The lid of a laboratory shaker is a plastic shell, and this plate backs the inside of its 2.5 mm rear wall, where two hinges pull and the open lid lands on a stop. Seen from behind, with x from the middle and v up from the lid's rim, the hinge leaves have screw holes at x = ±50.5 and ±69.5, v = 6, the wall has four more at the same x and v = 38, the stop meets it within x = ±43 near v = 18, and a cable swings out under the rim at x = -33. A push of 50 N on the open lid's handle, 181 mm from the hinge pins, bears on the stop 22 mm from them; the wall is flat inside up to v = 45 and ribs leave x = ±76.5, and 1,000 plates are needed yearly.

The short lever at the stop makes the load large: 50 x 181 / 22 = 410 N on the stop. The push on the open lid runs nearly square to that force and hardly relieves the hinges, which hold 400 N. They pull at their pins, 9.4 mm below the screws, and the leaves pry on their upper edges, 5 mm above the screws, so each of the four screws takes 400 / 4 x 14.4 / 5 = 290 N. Plastic alone would take that at a few small spots, so steel spreads it.

The plate is 150 x 44 mm and covers hinges, stop and upper holes together. The bending moment is greatest at the stop, 400 x 22 = 8,800 N mm. Over the full width at 3 mm, 150 x 3² / 6 = 225 mm³, that averages 39 MPa. It gathers toward the hinges, where I estimate 155 MPa, still to be tested. At 2 mm this would become 155 x 2.25 = 349 MPa, more than S235 bears.

Eight holes are tapped M3 in the plate itself, so their screws need no loose nuts. The upper four tie the shell to it above the stop. A notch, 14 mm wide and 5 mm high, frees the cable.

I laser-cut the plate, tap it in a jig and powder coat it with the threads plugged.

CAD program (CadQuery, mm):

```python
"""Back plate."""

import cadquery as cq

LID_CABLE = (33, 73.5)
HINGE_X = 60
LEAF_PITCH = 19
BACK_SCREW_V = (6, 38)
BACK_PLATE, BACK_PLATE_T, BACK_PLATE_NOTCH = (150, 44), 3, (14, 5)  # it takes the hinges and the open stop
LEAF_XS = [x + u for x in (-HINGE_X, HINGE_X) for u in (-LEAF_PITCH / 2, LEAF_PITCH / 2)]
BACK_SCREWS = [(x, v) for v in BACK_SCREW_V for x in LEAF_XS]

notch = (
    cq.Workplane("XY")
    .center(-LID_CABLE[0], 0)
    .rect(BACK_PLATE_NOTCH[0], 2 * BACK_PLATE_NOTCH[1])
    .extrude(BACK_PLATE_T)
    .edges("|Z")
    .fillet(4)
)

result = (
    cq.Workplane("XY")
    .box(*BACK_PLATE, BACK_PLATE_T, centered=(True, False, False))
    .edges("|Z")
    .fillet(2)
    .cut(notch)
    .faces(">Z")
    .workplane(origin=(0, 0, 0))
    .pushPoints(BACK_SCREWS)
    .hole(2 * 1.5)
)
```
